A water monitor stands on this part, and its recoil passes through it into the robot's frame. The datum is the monitor's upright axis at the part's top face.

Above sits the monitor's flange, 250 mm across, with a pilot of 131.8 mm that reaches down through the part and seals in the pipe flange clamped below, also 250 across. Eight M16 screws on a 210 mm circle, the first 22.5 degrees off the fore-and-aft line, hold all three together.

Four square posts of 60 mm carry it from below, welded on, with centres 150 mm ahead and behind and 170 mm to each side. They are 817 mm long and fixed at the foot.

The worst recoil is 8.5 kN, level, in any direction, 265 mm above the top face. Forty a year, outdoors and wet.

The recoil's moment is 8.5 kN × 0.265 m = 2.25 kN·m. A jet to the side is the worst, because the plate is narrower that way: half the moment crosses 360 − 136 = 224 mm of plate. At 15 mm thick that gives 1.13 kN·m / 8,400 mm³ = 134 MPa. The posts' sway puts 2 × 0.87 kN·m into the plate along their own line, about 129 MPa. Both suit S355, so it stays a flat laser-cut plate without ribs.

The centre hole is 136 mm. It clears the pilot by 2 mm all round, so that the pilot is centred only by the flange in which it seals. The screws pass through 18 mm holes.

The plate measures 360 × 430 mm. It ends flush with the posts fore and aft, and stands 15 mm beyond them at the sides as a ledge for the weld.

The part in CadQuery (millimetres):

```python
"""Pedestal plate."""

import cadquery as cq

THICK = 15
CLEAR = {3: 3.4, 4: 4.5, 5: 5.5, 6: 6.6, 8: 9, 10: 11, 12: 13.5, 16: 18, 20: 22}
CROSS_X = (-500, 235, 535)
POST = 60
POST_Y = 170
RISER_BORE = 132
FLANGE_BOLTS = 210

result = (
    cq.Workplane("XY")
    .workplane(offset=-THICK)
    .rect(CROSS_X[2] - CROSS_X[1] + POST, 2 * POST_Y + POST + 30)
    .extrude(THICK)
    .edges("|Z")
    .fillet(10)
    .cut(cq.Workplane("XY").circle((RISER_BORE + 4) / 2).extrude(-THICK))
    .cut(
        cq.Workplane("XY")
        .polarArray(FLANGE_BOLTS / 2, 22.5, 360, 8)
        .circle(CLEAR[16] / 2)
        .extrude(-THICK)
    )
)
```
